When a circuit breaker trips, this spring brings its handle back through 80 degrees to "off", with at least 4 N mm at the start and 1 N mm at the end. Seen along the handle's axle, with x up and y forward from it, the spring surrounds a boss of 4.4 mm diameter and works between a fixed 2 mm post at (7.5, -2) and a 1.2 mm peg on the handle, 3.9 mm from the axle, which stands at 305 degrees when off and at 225 when on. Before the handle is fitted, a 1.4 mm post at 5.4 mm and 291 degrees must hold the spring wound, and only 2.3 mm is free between the case's floor and the handle, indoors, for 500,000 breakers a year.

A torsion spring fits round the boss and needs little width. I wind it from 0.35 mm stainless spring wire at a mean radius of 2.6 mm, which leaves 0.2 mm round the boss at "off" and just under 0.1 mm at "on", when the coil is tighter. With 3.86 turns at 0.38 mm pitch the coil is 1.8 mm high. The legs carry on its slope and bring the whole spring to 2.1 mm, inside the 2.3 mm available.

The legs bend too: their 8.7 mm up to the pegs count as 8.7 / (3π x 5.2) = 0.18 of a turn. One turn of wind gives 190,000 x 0.35⁴ / (10.8 x 5.2 x 4.04) = 12.6 N mm. The spring is coiled 40 degrees short, so it holds 1.4 N mm at "off" and 4.2 N mm at "on". Bending stress at "on" is 32 x 4.2 / (π x 0.35³), about 1,000 MPa, which suits hard spring wire.

Both legs are straight and lie against their pegs, so they need no hooks. The handle's leg runs 3 mm past its peg, far enough to rest on the holding post during assembly.

The part in FreeCAD (millimetres):

```python
"""Handle spring, drawn as it sits at "off"; free, it has 40 degrees less turn.

Z runs from the case's floor toward the handle, and X lies at 335 degrees in the brief's view.
"""

from math import acos, atan2, degrees, sqrt

import FreeCAD as App
import Part
from FreeCAD import Vector

X = Vector(1, 0, 0)
Z = Vector(0, 0, 1)


def polar(radius, angle):
    return App.Rotation(Z, angle).multVec(X) * radius


def bearing(way):
    return degrees(atan2(way.y, way.x))


SWING = 80
HANDLE_PEG, HANDLE_POST, SPRING_PEG_R, POST_R = polar(3.9, 265), Vector(7.5, -2, 0), 0.6, 1
HANDLE_SPRING = (0.35, 2.6, 3, (App.Rotation(Z, SWING / 2).multVec(HANDLE_PEG), SPRING_PEG_R, 3), (HANDLE_POST, POST_R, 0.8))


def wound(wire, radius, pitch, turns, first, last):
    """A right-hand coil about Z that starts on X, with a straight leg at each end."""
    coil = Part.makeHelix(pitch, pitch * turns, radius).Edges[0]
    start, end = coil.valueAt(coil.FirstParameter), coil.valueAt(coil.LastParameter)
    start_way, end_way = coil.tangentAt(coil.FirstParameter), coil.tangentAt(coil.LastParameter)
    tip = start - start_way * first
    path = Part.Wire([
        Part.makeLine(tip, start),
        coil,
        Part.makeLine(end, end + end_way * last),
    ])
    profile = Part.Wire([Part.makeCircle(wire / 2, tip, start_way)])
    return path.makePipeShell([profile], True, False)


def torsion(wire, radius, turns, first, last):
    """A spring whose legs lie on two pegs: its sizes."""
    angles, legs = [], []
    for way, (peg, peg_r, beyond) in ((1, first), (-1, last)):
        reach = radius + peg_r + wire / 2
        angles.append(bearing(peg) + way * degrees(acos(reach / peg.Length)))
        legs.append(sqrt(peg.Length ** 2 - reach ** 2) + beyond)
    turns, pitch = turns + (angles[1] - angles[0]) % 360 / 360, wire + 0.03
    return (wire, radius, pitch, turns, *legs)


result = wound(*torsion(*HANDLE_SPRING))
Part.show(result)
```
